- Seals a cable plug against the flat terminal face of a solenoid coil, to IP65.
- Datum: the M3 screw in the middle of that face, which is flat over 27.9 mm square.
- Three blades, 6.3 x 0.8 mm, pass through, 9 mm from the screw on three sides, with their broad faces toward it.
- The plug's mouth is a lip 27.0 mm square outside and about 0.6 mm wide. Inside the lip, a flat face lies 0.3 mm further back.
- The screw presses with about 400 N.
- Oil, water and a hot coil.
- 4,000 a year.

Oil and an even thickness are what matter here, so the gasket is cut from 1.5 mm NBR sheet on a steel-rule die, a cheap tool for 4,000 a year.

The narrow lip does the sealing. It sinks 0.35 mm, 23 % of the thickness, by which time the flat face behind it has met the rubber and takes the rest of the screw's load. The lip can't cut through.

An outline of 27.5 mm square reaches 0.25 mm past the lip all round and stays within the coil's face. The slots are 3 x 6.5 mm, which leaves 1.1 mm on either flat side of a blade, so that the rubber doesn't ride up on it. From slot to edge there are 3.25 mm, and the lip lands wholly on that strip. The screw hole is 3.4 mm.

The model, in OpenSCAD:

```openscad
// Plug gasket.

$fn = 96;

BLADE_R = 9;
POLES = [90, 270, 180];
HOUSING_R = 2;
SCREW_HOLE_D = 3.4;
GASKET_W = 27.5;
GASKET_T = 1.5;
GASKET_SLOT = [3, 6.5];

linear_extrude(GASKET_T)
    difference() {
        offset(r = HOUSING_R)
            square(GASKET_W - 2 * HOUSING_R, center = true);
        circle(d = SCREW_HOLE_D);
        for (angle = POLES)
            rotate(angle)
                translate([BLADE_R, 0])
                    square(GASKET_SLOT, center = true);
    }
```
